When a robotic mower drives into its dock, two sprung fingers touch two metal faces in its nose. Design that face as a piece that a dealer can replace from outside.

- It fits a brass post with a blind M5 thread, 11.3 mm deep. The post's end is 7.1 mm across, and stands 0.2 mm proud of a plastic panel with an 8 mm hole.
- It must bear on the post, not on the panel, and hide the hole.
- Each finger presses with about 10 N, wipes the face on every docking, and may land 4 mm off centre.
- Current is 9 A at 25.2 V, for hours each day.
- It sees rain, fertiliser dust and hosing, and is charged while wet.
- Two to a mower, 10,000 a year.

This is in effect a screw whose head is the contact. I make it like one: cold-headed from C260 brass, which forms well and conducts well, with a rolled M5 thread. Nickel plating stands the wiping and the wet better than bare brass.

The head is 13 mm across. Its flat face, 11.4 mm wide, still meets a finger that lands 4 mm off centre, and its edge is bevelled so that the finger slides on. It covers the 8 mm hole with 2.5 mm all round.

The head's underside lands on the post, since that stands 0.2 mm proud. The current then passes from brass to brass, and the plastic carries no clamping force that could creep away.

For that, the plain neck beneath the head, 1 mm long, is turned down to 3.7 mm before the thread is rolled. The post's M5 thread leaves only 4.13 to 4.33 mm between its crests, so a neck left at the blank's 4.48 mm would jam there and hold the head up to 1 mm off the post.

The shank is 10 mm long, so it can't bottom in the 11.3 mm thread. A slot 1.5 mm wide and 1.5 mm deep takes a screwdriver, and leaves half of the 3 mm head beneath it.

The part in CadQuery (millimetres):

```python
"""Charging contact."""

import cadquery as cq

CONTACT = [(2.5, -10), (2.5, -1), (1.85, -1), (1.85, 0), (6.5, 0), (6.5, 2.2), (5.7, 3)]  # M5; its neck clears the crests of the post's thread


def shaft(profile):
    """A profile of (r, z) revolved about z."""
    return (
        cq.Workplane("XZ")
        .polyline([(0, profile[0][1]), *profile, (0, profile[-1][1])])
        .close()
        .revolve(360, (0, 0), (0, 1))
    )


slot = cq.Workplane("XY", origin=(0, 0, 1.5)).rect(16, 1.5).extrude(2.5)
contact = shaft(CONTACT).cut(slot)

result = contact
```
